When an engine comes down on a hoist into its holder on an assembly cart, it may be up to 25 mm too far forward, and this part has to guide it in. It mounts on the front face of the holder's front wall, which is upright, 190 mm wide and 10 mm thick. Taking heights from the floor with the table down, the wall's top edge is at 608 mm, and two M8 threads lie at 572 mm, 55 mm either side of the middle. A clamp screw stands out of the same wall below, so keep above 510 mm. A swinging engine may lean on the guide's upper edge with 500 N. Bare engines, indoor use, 60 a year.

One bend makes the guide: a flat leg against the wall, and a blade that leans outward by 27° from the wall's top edge. The blade is 62 mm long at one side, rises to 105 mm, and ends at 95 mm. Even at its shortest it catches 62 x sin 27° = 28 mm. But the blade ends at the wall's front face, 10 mm short of the holder's inside, and on a square wall an engine that slides down it lands on the flat top edge. So the guide needs a bevel on the wall's top, and I ask the wall's designer for it: toward the inside, 10 mm across and 20 mm down, which carries on the blade's slope and ends 12 mm above the M8 threads. It is 155 mm long, from the post in the holder's corner to the holder's back. The post stands under the blade's short side, 30 mm wide and up to 604 mm: no engine can sink in there, and a bevel beside it would leave a slot that catches one.

S235, 5 mm thick, is laser-cut and folded with a 6 mm inside radius. An engine leaning on the highest point bends the leg at its screws: 500 N x 137 mm = 69 N m. That point lies 65 mm from the middle, beyond the nearer screw, so only that half of the leg is counted: its 86 mm of width beside the hole gives about 190 MPa, under the 235 MPa at which S235 yields.

The leg reaches down to 556 mm, 16 mm below the screws. It props itself there against the wall, so the nearer M8 screw sees up to about 5 kN, of the 21 kN that one of class 8.8 can bear. Screwed on, the wing can be replaced when it is bent.

The part in FreeCAD (millimetres):

```python
"""Cradle wing. The flared guide on the front cheek."""

import math
import FreeCAD as App
import Part
from FreeCAD import Vector

CRADLE_T = 10
CHEEK_X = 105
CHEEK_Y = 95
CHEEK_TOP = 608
WING_T = 5
WING_FLARE = 27
WING_SCREWS = [(-55, 572), (55, 572)]
METRIC = {3: (0.5, 3.4, 5.5, 3, 2.5), 4: (0.7, 4.5, 7, 4, 3), 5: (0.8, 5.5, 8.5, 5, 4), 6: (1, 6.6, 10, 6, 5), 8: (1.25, 9, 13, 8, 6), 10: (1.5, 11, 16, 10, 8), 12: (1.75, 13.5, 18, 12, 10), 16: (2, 17.5, 24, 16, 14)}


def clear(d):
    """Radius of the clearance hole for a screw."""
    return METRIC[d][1] / 2


x, flare = -CHEEK_X - CRADLE_T, math.radians(WING_FLARE)
up = Vector(-math.sin(flare), 0, math.cos(flare))  # along the flared blade
out = Vector(math.cos(flare), 0, math.sin(flare))  # square to its face

# Section of the bent sheet, drawn at the -Y end
r_in = WING_T + 1
r_out = r_in + WING_T
centre = Vector(x - r_out, -CHEEK_Y, CHEEK_TOP - r_out * math.tan(flare / 2))


def on_bend(r, angle):
    """A point on the bend, angle measured from +X towards +Z."""
    return centre + Vector(r * math.cos(angle), 0, r * math.sin(angle))


face_foot = Vector(x, -CHEEK_Y, CHEEK_TOP - 52)
back_foot = Vector(x - WING_T, -CHEEK_Y, CHEEK_TOP - 52)
face_tip = Vector(x, -CHEEK_Y, CHEEK_TOP) + up * 120
back_tip = face_tip - out * WING_T
section = Part.Wire([
    Part.LineSegment(face_foot, on_bend(r_out, 0)).toShape(),
    Part.Arc(on_bend(r_out, 0), on_bend(r_out, flare / 2), on_bend(r_out, flare)).toShape(),
    Part.LineSegment(on_bend(r_out, flare), face_tip).toShape(),
    Part.LineSegment(face_tip, back_tip).toShape(),
    Part.LineSegment(back_tip, on_bend(r_in, flare)).toShape(),
    Part.Arc(on_bend(r_in, flare), on_bend(r_in, flare / 2), on_bend(r_in, 0)).toShape(),
    Part.LineSegment(on_bend(r_in, 0), back_foot).toShape(),
    Part.LineSegment(back_foot, face_foot).toShape(),
])
wing = Part.Face(section).extrude(Vector(0, 2 * CHEEK_Y, 0))

# Slanted top edge, cut square to the blade
blade = Vector(x, 0, CHEEK_TOP) - out * (2 * WING_T)
trim = [(-CHEEK_Y, 62), (CHEEK_Y - 30, 105), (CHEEK_Y, 95), (CHEEK_Y, 130), (-CHEEK_Y, 130)]
points = [blade + Vector(0, y, 0) + up * h for y, h in trim]
wing = wing.cut(Part.Face(Part.makePolygon(points + points[:1])).extrude(out * (4 * WING_T)))

for y, z in WING_SCREWS:
    wing = wing.cut(Part.makeCylinder(clear(8), 3 * WING_T, Vector(x - 1.5 * WING_T, y, z), Vector(1, 0, 0)))

result = wing.removeSplitter()
Part.show(result)
```
